Design the lower closure of a micro servo that passes through a 21.8 x 12 mm cut-out. Heights are from its underside, x from mid-case. It meets a 21.5 x 11.7 mm case at 5.5 mm. A 6 mm motor at x = -7.1 reaches down to 3.3 mm. A 0.8 mm board, 8.7 mm wide from x = -3.7 to 9.35 but cut back at the corners to 6.6 mm beyond x = 8.2, has its underside at 3.7 mm and is stopped from above; it may sink 0.2 mm at most in a dropped parcel. Four case ribs, 0.8 mm thick at x = -2.9 and 7.2, reach 1 mm below the joint, out to y = ±4.7. Three 1 mm wires leave side by side at the +x end, centred at 5.0 mm, and get tugged. Four 1 mm screws at (±9.65, ±4.75) have heads 1.7 mm wide and 0.3 mm high, seated at 0.75 mm. Yearly need: 300,000.

The cap closes the case, supports the board and grips the lead, all in one nylon moulding that opens straight up and down.

Walls and floor are 1.1 mm. Corner reliefs 0.75 mm high keep the screw heads 0.45 mm inside the underside, and the floor steps up over them to keep its thickness. A scallop of 3.1 mm radius clears the motor and leaves about 0.55 mm of end wall, which is why I use nylon.

Four ribs rise to 3.6 mm, 0.1 mm under the board. That leaves it free of strain when the cap is screwed down, yet it can't move far. The inner side walls stand at y = ±4.75, so the case's ribs enter with 0.05 mm a side and line the cap up across its width.

The lead's notch is 3.1 x 1.0 mm. A ridge 0.2 mm high across its floor squeezes the wires, so a tug ends there and not at the solder.

CAD program (CadQuery, mm):

```python
"""Bottom cap."""

import math
import cadquery as cq

LENGTH, WIDTH, CORNER_R = 21.5, 11.7, 0.55
SEAM_Z = 5.5
DRAFT = 0.5
SLOPE = math.tan(math.radians(DRAFT))
WALL = 1.1
EDGE_R = 0.2
INSIDE_R, FLOOR_R = 0.35, 0.25
POST = 2.2  # side of the screw posts in the corners
MOTOR_X = -7.1
END_PLAY = 0.1
MOTOR_D = 6
RIB_T = 0.8
CORNER_X, CORNER_Y = 9.65, 4.75
LONG_SCREWS = [(CORNER_X, CORNER_Y), (-CORNER_X, -CORNER_Y)]
SHORT_SCREWS = [(CORNER_X, -CORNER_Y), (-CORNER_X, CORNER_Y)]
CLEAR_D = 1.1
RELIEF, RELIEF_H, RELIEF_R = 2.8, 0.75, 0.8
NOTCH_W, NOTCH_H = 3.1, 1.0
PINCH_W, PINCH_H = 0.5, 0.2  # ridge in the notch that grips the lead
SEAT_X = (-2.9, 7.2)
SEAT_Y = 3.55
BOARD_T = 0.8
WIRE_D = 1.0
LEAD_Z = SEAM_Z - NOTCH_H / 2
BOARD_Z = LEAD_Z - WIRE_D / 2 - BOARD_T
SEAM_DOWN = cq.Plane(origin=(0, 0, SEAM_Z), xDir=(1, 0, 0), normal=(0, 0, -1))


def shell_room():
    """The inside of a shell in plan: the walls, and a post in each corner."""
    return (
        cq.Sketch()
        .rect(LENGTH - 2 * WALL, WIDTH - 2 * WALL)
        .rarray(LENGTH, WIDTH, 2, 2)
        .rect(2 * POST, 2 * POST, mode="s")
        .reset()
        .vertices()
        .fillet(INSIDE_R)
    )


def case_outline():
    return cq.Sketch().rect(LENGTH, WIDTH).vertices().fillet(CORNER_R)


def corner_pads(z, side, height, radius):
    """Rounded square pads centred on the corners of the case."""
    return (
        cq.Workplane("XY", origin=(0, 0, z))
        .rarray(LENGTH, WIDTH, 2, 2)
        .rect(2 * side, 2 * side)
        .extrude(height)
        .edges("|Z")
        .fillet(radius)
    )


cap = (
    cq.Workplane(SEAM_DOWN)
    .placeSketch(case_outline())
    .extrude(SEAM_Z, taper=DRAFT)
    .faces("<Z").edges().fillet(EDGE_R)
    .faces(">Z").edges().chamfer(EDGE_R / 2)
)

# Reliefs for the screw heads
cap = cap.cut(corner_pads(0, RELIEF, RELIEF_H, RELIEF_R))

# Room for the board, stepped over the reliefs and scalloped for the motor
room = (
    cq.Workplane(SEAM_DOWN)
    .placeSketch(shell_room())
    .extrude(SEAM_Z - WALL, taper=DRAFT)
    .faces("<Z").edges().fillet(FLOOR_R)
)
steps = corner_pads(WALL, RELIEF + WALL, RELIEF_H, RELIEF_R + WALL).intersect(
    cq.Workplane("XY").box(LENGTH - WALL, WIDTH - WALL, 2 * SEAM_Z)
)
scallop = (
    cq.Workplane("XY", origin=(MOTOR_X, 0, SEAM_Z / 2))
    .circle(MOTOR_D / 2 + EDGE_R / 2)
    .extrude(SEAM_Z / 2)
)
cap = cap.cut(room).union(steps).cut(scallop)

# Four ribs that carry the board
rib_y = (WIDTH / 2 - WALL / 2 + SEAT_Y) / 2
ribs = (
    cq.Workplane("XY", origin=(0, 0, WALL))
    .pushPoints([(x, y) for x in SEAT_X for y in (-rib_y, rib_y)])
    .rect(RIB_T, WIDTH / 2 - WALL / 2 - SEAT_Y)
    .extrude(BOARD_Z - END_PLAY - WALL, taper=DRAFT)
)
cap = cap.union(ribs)

# The lead's notch with its ridge, and the screw holes
notch = cq.Workplane("XY", origin=(LENGTH / 2, 0, LEAD_Z)).box(3 * WALL, NOTCH_W, NOTCH_H)
pinch_top = PINCH_W / 2 - PINCH_H / math.tan(math.radians(60))
ridge = (
    cq.Workplane("XZ", origin=(LENGTH / 2 - 2 * WALL / 3, 0, SEAM_Z - NOTCH_H))
    .polyline([(-PINCH_W / 2, 0), (PINCH_W / 2, 0), (pinch_top, PINCH_H), (-pinch_top, PINCH_H)])
    .close()
    .extrude(NOTCH_W / 2, both=True)
)
screw_hole = cq.Solid.makeCone(CLEAR_D / 2, CLEAR_D / 2 + SEAM_Z * SLOPE, SEAM_Z)
screw_holes = (
    cq.Workplane("XY")
    .pushPoints(LONG_SCREWS + SHORT_SCREWS)
    .eachpoint(lambda loc: screw_hole.moved(loc), True)
)
cap = cap.cut(notch).union(ridge).cut(screw_holes)

result = cap
```
